The hood holds the forward camera in the nose of an indoor quadcopter and shades its lens without entering the 88° view. Take the lens axis as datum, with zero at the front of the lens barrel and plus forward: the shell has an opening 20.8 mm square with 4.7 mm corners, and behind it two screw columns as stops, whose faces lean from -3.6 mm near the top of the hood to -3.8 mm near its foot; the camera is a body 8.5 mm square from -6 to -1.9 mm, with a 7 mm barrel in front. A trim ring, 13.4 mm across, lies round the barrel with its back at -0.9 mm, where a pip 1.4 mm across and 0.3 mm high stands 3.7 mm to one side of the axis and 3.7 mm below it. The camera weighs 0.7 g, its lead leaves at the back, and 30,000 hoods are needed a year.

It is moulded in PC-ABS, parted at the back rim and gated there, in the middle of the top side, where the shell hides the mark and no stop stands behind it. The outside is 20.6 mm square, 0.1 mm clear of the opening all round. Its rim reaches back to -3.6 mm, where it meets the stops near the top of the hood; a rim that ended at -3.4 mm would be 0.2 mm short of them, and the hood could be pushed in too deep. At the foot the stops stand 0.2 mm farther back, so a hard push there can tip the hood by 0.2 mm in 20.6 mm, or 0.6°; the camera and its shade then tip together.

The peak reaches 5.2 mm forward and the cheeks sweep back to a chin of 2.3 mm, so the shade is above the lens. At the peak's edge the view needs 5.3 × tan 44° = 5.1 mm from the axis, and the inner face stands 8.9 mm away.

A recess 0.9 mm deep takes the trim ring and leaves 1.0 mm of lens wall behind it. Behind that wall a square seat, 8.7 mm inside, centres the camera body, which is pushed in from the back and cemented. A 2.2 mm hole gives the ring's pip room for the scar of its gate.

The model, in FreeCAD:

```python
"""Camera hood. Built looking along +z; x runs across the craft and y upward."""

import math

import FreeCAD as App
import Part
from FreeCAD import Vector

DRAFT = 0.7
SLIP = 0.1
HOOD_W, HOOD_R, HOOD_WALL, HOOD_BACK, HOOD_PEAK, HOOD_CHIN = 20.6, 4.6, 1.5, 3.6, -5.2, -2.3
SURROUND_D, BARREL_D, CAMERA_W = 13.4, 7.0, 8.5
PIP_AT = (3.7, -3.7)
PIP_HOLE_D = 2.2


def hood_plan(z, grow=0):
    """The rounded square outline of the hood at height z, grown by an offset."""
    c = HOOD_W / 2 - HOOD_R
    corners = [
        Part.makeCircle(HOOD_R + grow, Vector(x, y, z), Vector(0, 0, 1), a, a + 90)
        for x, y, a in ((c, c, 0), (-c, c, 90), (-c, -c, 180), (c, -c, 270))
    ]
    edges = []
    for i, corner in enumerate(corners):
        following = corners[(i + 1) % 4]
        edges += [corner, Part.makeLine(corner.Vertexes[-1].Point, following.Vertexes[0].Point)]
    return Part.Wire(edges)


def prism(grow, z0, z1, lean=DRAFT):
    """The plan at z0, carried to z1 with its sides leaning in by the draft."""
    inset = abs(z1 - z0) * math.tan(math.radians(lean))
    return Part.makeLoft([hood_plan(z0, grow), hood_plan(z1, grow - inset)], True, True)


def square_block(w, z0, z1):
    """A square block of width w, centred on the z axis."""
    return Part.makeBox(w, w, z1 - z0, Vector(-w / 2, -w / 2, z0))


# The back rim meets the screw columns of the shell, which stop the hood
hood = prism(0, -HOOD_BACK, 0.7)
hood = hood.fuse(prism(-(HOOD_BACK + 0.7) * math.tan(math.radians(DRAFT)), 0.7, -HOOD_PEAK, 4))
hood = hood.removeSplitter()

# The peak overhangs the lens; the cheeks sweep back to a shallow chin
top, low = HOOD_W / 2 - 1.2, -HOOD_CHIN
peak_end = Vector(-HOOD_W, top, -HOOD_PEAK)
chin_end = Vector(-HOOD_W, -HOOD_W / 2 - 1, low)
sweep = Part.BSplineCurve()
sweep.interpolate(
    Points=[peak_end, Vector(-HOOD_W, 3, low + 0.5), chin_end],
    InitialTangent=Vector(0, -1, -0.9),
    FinalTangent=Vector(0, -1, 0),
)
above = Part.makePolygon([
    chin_end,
    Vector(-HOOD_W, -HOOD_W / 2 - 1, 1 - HOOD_PEAK),
    Vector(-HOOD_W, top, 1 - HOOD_PEAK),
    peak_end,
])
profile = Part.Face(Part.Wire([sweep.toShape()] + above.Edges))
hood = hood.cut(profile.extrude(Vector(2 * HOOD_W, 0, 0)))
hood = hood.cut(prism(-HOOD_WALL + 0.2, 0.5 - HOOD_PEAK, 0, 7))

# Behind the lens wall: a rim, and a square seat that the camera is pushed into
recess = Part.Face(hood_plan(-HOOD_BACK, -1.3)).extrude(Vector(0, 0, HOOD_BACK - 1.9))
recess = recess.cut(square_block(CAMERA_W + 2.7, -HOOD_BACK, -1.9))
hood = hood.cut(recess)
hood = hood.cut(square_block(CAMERA_W + 2 * SLIP, -HOOD_BACK, -1.9))
hood = hood.cut(Part.makeCylinder(SURROUND_D / 2 + SLIP, 0.9, Vector(0, 0, -0.9)))
hood = hood.cut(Part.makeCylinder(BARREL_D / 2 + SLIP, HOOD_BACK, Vector(0, 0, -HOOD_BACK)))

# Room for the pip of the lens surround and the scar of its gate
hood = hood.cut(Part.makeCylinder(PIP_HOLE_D / 2, HOOD_BACK, Vector(PIP_AT[0], PIP_AT[1], -HOOD_BACK)))

result = hood.removeSplitter()
Part.show(result)
```
